This piece bolts a small servo motor to its machine and holds the front bearing; 10,000 are needed a year. From the mounting face, backward positive: a 60 mm square flange with four 5.5 mm holes on a 70 mm circle for M5 cap screws driven from behind, and a 50 h7 pilot reaching -3 mm. A 35 x 11 mm bearing starts at 1 mm; a flat retainer with four M2.5 screws on a 41 mm circle, on the diagonals, clamps its outer ring. The 15 mm shaft passes through. At 19.5 mm a housing joins with a spigot 3.5 mm long, turned to 53.92 mm and swollen by its stator to between 53.95 and 54.01 mm, and a 1 mm O-ring. Four M2.5 x 50 tie screws on a 61.5 mm circle, 15° off the diagonals, pull on a bracket that starts at 45.5 mm; their heads must lie below the face. Winding ends fill a 25.2 mm radius from 13.4 mm back. The bearing brings 345 N radially and up to 232 N forward.

The hub, flange and hollow corners suit one die casting in A380 at this volume; only the mating faces and fits are turned. The flange is 6 mm thick. Behind it the corners are hollowed so that 8.5 mm screw heads pass.

The bearing seat has a shoulder at 1 mm, which takes the forward thrust. Its hub ends at 11.85 mm, so the bearing stands 0.15 mm proud and the retainer presses on the ring and not on the hub. Four ribs about 5 mm wide join hub and wall on the diagonals and give the retainer's screws metal to bite in. They end below the windings.

The rear socket is 54 mm across and 3.8 mm deep, with a 1.4 mm chamfer at its mouth where the O-ring lies. In it the swollen spigot is between 0.05 mm loose and 0.01 mm tight; the tie screws draw a tight one home. Tie-screw pockets are 3.8 mm deep and open to the flange's edge. A 16 mm hole leaves the shaft 0.5 mm all round. Outside faces have 1.1° of draft, the deep room 2.5°.

The part in CadQuery (millimetres):

```python
"""Front shield."""

from math import cos, hypot, radians, sin, tan
import cadquery as cq

HOUSING_Z = 19.5
FRONT_BEARING_Z = 1
FRAME = 60
FLANGE_T, FLANGE_R, FLANGE_EDGE = 6, 4.5, 0.5
MOUNT_CIRCLE, MOUNT_HOLE = 70, 5.5
PILOT_D, PILOT_H, PILOT_EDGE = 49.99, 3, 0.5
RING_GROOVE_OD, RING_GROOVE_ID, RING_GROOVE_DEPTH = 44.6, 35.6, 0.8
SEAL_SEAT_D, SEAL_SEAT_DEPTH = 27.8, 1.5
SHAFT_HOLE = 16
BLOCK_W, BLOCK_END = 39, 9
POCKET_W, POCKET_DEPTH, POCKET_BEVEL_W = 7, 3.8, 13
VALLEY, FLANK_ANGLE, LOBE_R, VALLEY_R = 21.4, 23, 2.5, 3
TIE_CIRCLE = 61.5
TIE_ANGLE = 30
DRAFT, CORE_DRAFT, STOCK, WALL = 1.1, 2.5, 0.4, 2.5
ROOM_R = 26.45  # at the open end
RIB_T = 5  # four ribs in the front shield take the retainer's screws
SOCKET_D, SOCKET_DEPTH, SEAL_CHAMFER = 54, 3.8, 1.4
LEAD_IN = 0.3
SCREW = {2: (0.4, 1.6, 2.2, 4, 1.6), 2.5: (0.45, 2.05, 2.7, 5, 2.1), 3: (0.5, 2.5, 3.4, 5.6, 2.4)}
LONG_HOLE = 2.9
DRILL_POINT = 140
FRONT_BEARING = (15, 35, 11, 21.4)
FRONT_BEARING_END = FRONT_BEARING_Z + FRONT_BEARING[2]
NIP = 0.15  # the front bearing stands so far out of its seat, so that the retainer clamps even one that is 0.12 narrow
FRONT_HUB_R, FRONT_HUB_END, HUB_FACE_R = 20.3, FRONT_BEARING_END - NIP, 25.2
RETAINER_SCREW_R = 20.5
RETAINER_TAP = 5.5
TAP_MOUTH_D = 3.2
BEARING_RELIEF = 0.6


def polar(r, angle):
    return r * cos(radians(angle)), r * sin(radians(angle))


def slope(angle):
    return tan(radians(angle))


def figure(points):
    """A closed figure; a third number rounds that corner."""
    corners = [p[:2] for p in points]
    sketch = cq.Sketch().polygon(corners + corners[:1])
    for x, y, r in (p for p in points if len(p) == 3):
        sketch = sketch.vertices(cq.selectors.NearestToPointSelector((x, y, 0))).fillet(r).reset()
    return sketch


def rounded_rect(w, h, r):
    return cq.Sketch().rect(w, h).vertices().fillet(r).reset()


def turned(points):
    """A half section in x and z, revolved about the z axis."""
    return cq.Workplane("XZ").placeSketch(figure(points)).revolve(360, (0, 0, 0), (0, 1, 0))


def four_times(points):
    """The points, and the same turned by one, two and three right angles."""
    turned_points = list(points)
    for _ in range(3):
        points = [(-p[1], p[0], *p[2:]) for p in points]
        turned_points += points
    return turned_points


def four_around(part, start=0):
    """Four copies of the part, a right angle apart about the z axis."""
    copies = part.rotate((0, 0, 0), (0, 0, 1), start)
    for k in range(1, 4):
        copies = copies.union(part.rotate((0, 0, 0), (0, 0, 1), start + 90 * k))
    return copies


def body_outline(flat=FRAME / 2, valley=VALLEY):
    """Corners of the body's section."""
    lobe = valley - (flat - valley) * slope(FLANK_ANGLE)
    return four_times([(flat, -lobe, LOBE_R), (flat, lobe, LOBE_R), (valley, valley, VALLEY_R)])


def tapped_hole(size, depth, mouth_d):
    """A blind tapped hole with a countersunk mouth, from z = 0 downward."""
    pitch, drill = SCREW[size][:2]
    drilled = depth + 3 * pitch
    return turned([(0, 0), (mouth_d / 2, 0), (size / 2, (size - mouth_d) / 2), (size / 2, -depth), (drill / 2, -depth),
                   (drill / 2, -drilled), (0, -drilled - drill / 2 / slope(DRILL_POINT / 2))])


SOCKET = [(SOCKET_D / 2 + SEAL_CHAMFER, 0), (SOCKET_D / 2, SEAL_CHAMFER), (SOCKET_D / 2, SOCKET_DEPTH), (ROOM_R - 1, SOCKET_DEPTH)]
BEYOND = FRAME  # a radius outside every corner


def joint_cut():
    """The facing cut and socket of a joint whose face is z = 0."""
    return [(ROOM_R - 1, -1), (BEYOND, -1), (BEYOND, 0), *SOCKET]


def room_wall(depth):
    return ROOM_R - depth * slope(CORE_DRAFT)


SHIELD_SEAT = [(FRONT_BEARING[1] / 2 + 0.5, FRONT_HUB_END), (FRONT_BEARING[1] / 2, FRONT_HUB_END - 0.5),
               (FRONT_BEARING[1] / 2, FRONT_BEARING_Z), (FRONT_BEARING[1] / 2 - 3, FRONT_BEARING_Z)]
SHIELD_HOLE = [(SHAFT_HOLE / 2 + LEAD_IN, SEAL_SEAT_DEPTH - PILOT_H), (SHAFT_HOLE / 2, SEAL_SEAT_DEPTH - PILOT_H + LEAD_IN), (SHAFT_HOLE / 2, FRONT_BEARING_Z)]


def tie_pockets():
    """The four pockets that sink the tie screws' heads, open to the flange's edge."""
    x, y = polar(TIE_CIRCLE / 2, TIE_ANGLE)
    width, height = POCKET_W - 0.3, POCKET_DEPTH + STOCK
    spread = 2 * height * slope(2 * CORE_DRAFT)
    pocket = (
        cq.Workplane("XY", origin=(x + POCKET_W / 2, y, POCKET_DEPTH))
        .slot2D(POCKET_W + width, width)
        .workplane(offset=-height)
        .slot2D(POCKET_W + width + spread, width + spread)
        .loft()
        .faces(">Z").edges().fillet(0.6)
    )
    return four_around(pocket)


def on_rib(edge):
    """The ribs lie on the diagonals, between the hub and the wall."""
    x, y, z = edge.positionAt(0.5).toTuple()
    return FRONT_HUB_R - 0.3 < hypot(x, y) < ROOM_R and WALL - 0.1 < z < FRONT_HUB_END and abs(abs(x) - abs(y)) < 1.5 * RIB_T


def front_shield_casting():
    parting = cq.Workplane("XY", origin=(0, 0, FLANGE_EDGE))
    seat_r, relief_z, seat_floor = FRONT_BEARING[1] / 2, FRONT_BEARING_Z - BEARING_RELIEF, SEAL_SEAT_DEPTH - PILOT_H
    groove_z, hub_top, back = RING_GROOVE_DEPTH - PILOT_H, FRONT_HUB_END + STOCK, HOUSING_Z + STOCK

    # Flange, the blocks behind the pockets, and the neck
    flange = rounded_rect(FRAME, FRAME, FLANGE_R)
    edge = FLANGE_EDGE + STOCK
    flange_face = rounded_rect(FRAME - 2 * edge, FRAME - 2 * edge, FLANGE_R - edge)
    shield = parting.placeSketch(flange).extrude(FLANGE_T - FLANGE_EDGE, taper=DRAFT)
    shield = shield.union(parting.placeSketch(flange, flange_face.moved(cq.Location((0, 0, -edge)))).loft())
    for w, h in ((BLOCK_W, FRAME), (FRAME, BLOCK_W)):
        shield = shield.union(parting.placeSketch(rounded_rect(w, h, 1)).extrude(BLOCK_END - FLANGE_EDGE, taper=DRAFT))
    shield = shield.union(parting.placeSketch(figure(body_outline())).extrude(back - FLANGE_EDGE, taper=DRAFT))

    # Pilot with its rim, ring groove and seal seat
    shield = shield.union(turned([
        (0, 0), (PILOT_D / 2 + STOCK + 0.15, 0), (PILOT_D / 2 + STOCK, PILOT_EDGE + STOCK - PILOT_H), (PILOT_D / 2 - PILOT_EDGE, -PILOT_H),
        (RING_GROOVE_OD / 2, -PILOT_H), (RING_GROOVE_OD / 2 - 0.25, groove_z), (RING_GROOVE_ID / 2 + 0.25, groove_z), (RING_GROOVE_ID / 2, -PILOT_H),
        (0, -PILOT_H)]))
    shield = shield.cut(turned([
        (0, -PILOT_H), (SEAL_SEAT_D / 2, -PILOT_H), (SEAL_SEAT_D / 2 - 0.4, seat_floor, 0.6),
        (SHAFT_HOLE / 2 - STOCK, seat_floor), (SHAFT_HOLE / 2 - STOCK - 0.25, relief_z), (0, relief_z)]))

    # Room for the coil ends, round the bearing hub
    shield = shield.cut(turned([
        (0, relief_z), (seat_r - 2.6, relief_z), (seat_r - 2.4, FRONT_BEARING_Z + STOCK), (seat_r - 0.8, FRONT_BEARING_Z + STOCK, 0.4),
        (seat_r - 0.25, hub_top), (FRONT_HUB_R, hub_top), (FRONT_HUB_R + (hub_top - WALL) * slope(CORE_DRAFT), WALL, 1.2),
        (room_wall(back - WALL), WALL, 1.2), (ROOM_R, back), (0, back)]))
    rib_l, rib_h = ROOM_R - FRONT_HUB_R + 1, hub_top - WALL + 0.5
    spread = 2 * rib_h * slope(1.4 * CORE_DRAFT)
    rib = (
        cq.Workplane("XY", origin=((FRONT_HUB_R + ROOM_R) / 2, 0, hub_top))
        .rect(rib_l, RIB_T)
        .workplane(offset=-rib_h)
        .rect(rib_l + spread, RIB_T + spread)
        .loft()
    )
    shield = shield.union(four_around(rib, 45))
    shield = shield.edges().filter(on_rib).fillet(0.6)

    # Pockets, and the wider bevel of the flange's edge beside each
    shield = shield.cut(tie_pockets())
    bevel = (
        cq.Workplane("XZ", origin=(0, polar(TIE_CIRCLE / 2, TIE_ANGLE)[1], 0))
        .polyline([(FRAME / 2, FLANGE_EDGE), (FRAME / 2 - 2.3, -STOCK), (FRAME / 2, -STOCK)])
        .close()
        .extrude(POCKET_BEVEL_W / 2, both=True)
    )
    return shield.cut(four_around(bevel))


shield = front_shield_casting()

# Turned: mounting face and pilot, shaft hole, joint, the hub's face and the bearing seat
for profile in ([(PILOT_D / 2, 0), (BEYOND, 0), (BEYOND, -PILOT_H), (PILOT_D / 2, -PILOT_H)],
                [(0, SHIELD_HOLE[0][1]), *SHIELD_HOLE, (0, FRONT_BEARING_Z)],
                [(r, HOUSING_Z - z) for r, z in joint_cut()],
                [(0, FRONT_HUB_END + 1), (HUB_FACE_R, FRONT_HUB_END + 1), (HUB_FACE_R, FRONT_HUB_END), *SHIELD_SEAT, (0, FRONT_BEARING_Z)]):
    shield = shield.cut(turned(profile))

retainer_hole = tapped_hole(2.5, RETAINER_TAP, TAP_MOUTH_D).translate((RETAINER_SCREW_R, 0, FRONT_HUB_END))
shield = shield.cut(four_around(retainer_hole, 45))
shield = shield.cut(
    cq.Workplane("XY").polarArray(MOUNT_CIRCLE / 2, 45, 360, 4).circle(MOUNT_HOLE / 2).extrude(FLANGE_T + 1, both=True)
)
shield = shield.cut(
    cq.Workplane("XY").polarArray(TIE_CIRCLE / 2, TIE_ANGLE, 360, 4).circle(LONG_HOLE / 2).extrude(HOUSING_Z + 1, both=True)
)

result = shield
```
